- Joins twelve stator coils into three phases, four coils in series each, with a star point. 400 V, 3 A continuous, 9.6 A peak.
- Datum: motor axis; teeth every 30° from +X, one of them straight up.
- Coil pins: two at each tooth, 0.64 mm square, 40.9 mm out along the tooth and 4 mm to either side of its centre line. They are soldered here.
- Each coil's bobbin has a locating peg 3 mm wide, from 24.1 to 25 mm off the axis.
- Three phase terminals with 1.1 mm legs: x = 0 and ±7.92, y = 28.
- A mandrel of 45.4 mm passes through the middle; the frame's bore is 90 mm.
- The stator has a 6 mm notch at the top. The part must show which way round it goes.
- Buried in epoxy, near 110 °C. 20,000 a year.

Twenty-four coil ends and three leads joined by hand would be slow and easy to get wrong. An etched board makes every link the same each time, and its pins can be soldered in one pass. FR4, 1.6 mm thick with four copper layers, lets the phases cross.

It is a ring of 87 mm outside and 47.4 mm inside, clear of both frame and mandrel. Twelve notches in the bore, 3.2 mm wide, drop over the pegs and centre it. They would accept it in twelve positions, so a notch in the rim is lined up with the stator's own. That alone does not show which face goes up: holes and notches are mirrored about the top tooth, so the board also fits turned over, with its links on the wrong coil pins and the two outer terminals exchanged. The face away from the coils is therefore printed "OUT", in letters 2 mm high, opposite the terminals, where nothing covers them as the board is laid on.

Pin holes are 1.2 mm, because a 0.64 mm square pin measures almost 0.9 mm across its corners. About 1.8 mm of board remains outside them, and 1.5 mm beside the notch in the rim. The terminals' holes are 1.3 mm for 1.1 mm legs.

CAD program (CadQuery, mm):

```python
"""Connection board."""

from math import cos, radians, sin
import cadquery as cq

FRAME_BORE = 90
KEY_W = 6
TEETH = 12
SHOE_R = 24
YOKE_R = 39.5
NOTCH_PLAY, RING_NOTCH_FLOOR = 0.06, 42.5  # the stator key's way, behind the top tooth
TOOTH_ANGLES = [k * 360 / TEETH for k in range(TEETH)]
BOBBIN_PLAY = 0.1
BOBBIN_FLANGE_T = 1
BOBBIN_H = YOKE_R - SHOE_R - 2 * BOBBIN_PLAY
BOBBIN_PEG_W = 3
COIL_PIN_X = 4
COIL_POST = 3
COIL_PIN_Z = BOBBIN_H + COIL_POST / 2
BOARD_T = 1.6
RING_OD = 87
RING_ID = 47.4
RING_HOLE_D = 1.2
RING_PEG_PLAY = 0.2
TERMINAL_Y = 28
TERMINAL_HOLE_D = 1.3
PHASE_PITCH = 7.92
PHASES = {"U": (-PHASE_PITCH, "A"), "V": (0, "B"), "W": (PHASE_PITCH, "C")}  # place across the header, and contact of the power socket


def polar(radius, angle):
    return radius * cos(radians(angle)), radius * sin(radians(angle))


def turned(x, y, angle):
    """The point (x, y), turned about the origin."""
    c, s = polar(1, angle)
    return x * c - y * s, x * s + y * c


COIL_PIN_R = SHOE_R + BOBBIN_PLAY + COIL_PIN_Z
COIL_PIN_POINTS = [turned(COIL_PIN_R, side * COIL_PIN_X, angle) for angle in TOOTH_ANGLES for side in (-1, 1)]
TERMINAL_POINTS = {phase: (-x, TERMINAL_Y) for phase, (x, _) in PHASES.items()}  # the board is seen from behind


def key_notch(floor, radius):
    """The notch at the top of the stator, which runs along its key."""
    outside = FRAME_BORE / 2 + 0.5
    return (
        cq.Workplane("XY", origin=(0, floor, 0))
        .box(KEY_W + NOTCH_PLAY, outside - floor, BOARD_T, centered=(True, False, False))
        .edges("|Z and <Y")
        .fillet(radius)
    )


def peg_notches():
    """Twelve notches in the bore take the bobbins' pegs."""
    return (
        cq.Workplane("XY")
        .polarArray(SHOE_R, 0, 360, TEETH)
        .rect(2 * BOBBIN_FLANGE_T + 1, BOBBIN_PEG_W + RING_PEG_PLAY)
        .extrude(BOARD_T)
        .edges("|Z")
        .fillet(0.5)
    )


# the face at z = BOARD_T lies away from the coils, and is printed "OUT"
# The board is laid on with the notch in its rim in line with the yoke's.
board = (
    cq.Workplane("XY")
    .circle(RING_OD / 2)
    .circle(RING_ID / 2)
    .extrude(BOARD_T)
    .cut(peg_notches())
    .cut(key_notch(RING_NOTCH_FLOOR, 0.5))
)
board = (
    board.faces(">Z")
    .workplane(origin=(0, 0, 0))
    .pushPoints(COIL_PIN_POINTS)
    .hole(RING_HOLE_D)
)
board = (
    board.faces(">Z")
    .workplane(origin=(0, 0, 0))
    .pushPoints(list(TERMINAL_POINTS.values()))
    .hole(TERMINAL_HOLE_D)
)

result = board
```
